A pinion hangs on a reducer's vertical shaft and must not slide off. A key carries the torque, and the spur teeth give no axial thrust, so only the 1.6 kg gear has to be held up against the shaft's shoulder. Design the piece between it and the bolt.

- Pinion: 40 mm bore with a 0.5 mm chamfer, 62 mm root diameter. Its lower face is 4 mm below the shaft's end.
- Bolt: M12 hexagon, head 7.5 mm high, lightly tightened and secured with thread locker.
- A fixed steel deck lies 18 mm below the pinion's face, and nothing may touch it as the drive travels round.
- 60 a year, dry hall.

The piece has to bridge a 41 mm opening and bear on the gear around it. A plain disc does that. At 56 mm outside it bears on a ring 7.5 mm wide and stays inside the 62 mm root circle, clear of the tooth gaps.

The deck sets the height: 18 mm less the 7.5 mm bolt head leaves 10.5. A thickness of 6 mm keeps 4.5 mm of running clearance. The disc spans the bore unsupported, so it isn't meant for full M12 preload; the light tightening and thread locker suit it, since the load is only 16 N.

The hole is 13.5 mm, normal clearance for M12. It is laser-cut from S235 and zinc-plated against rust.

CAD program (FreeCAD, mm):

```python
"""Slew end washer."""

import FreeCAD as App
import Part
from FreeCAD import Vector

WASHER = {"Slew": (56, 13.5, 6), "Lift": (40, 11, 5), "Small": (22, 5.5, 3), "Shoe": (21, 8.4, 4), "Earth": (8, 4.3, 1), "Axle": (24, 13, 2.5), "Post": (12, 6.4, 1.6), "Shelf": (10, 5.3, 1)}  # outside, hole, thickness

size = "Slew"

outside, hole, t = WASHER[size]
result = Part.makeCylinder(outside / 2, t).cut(Part.makeCylinder(hole / 2, t))

Part.show(result)
```
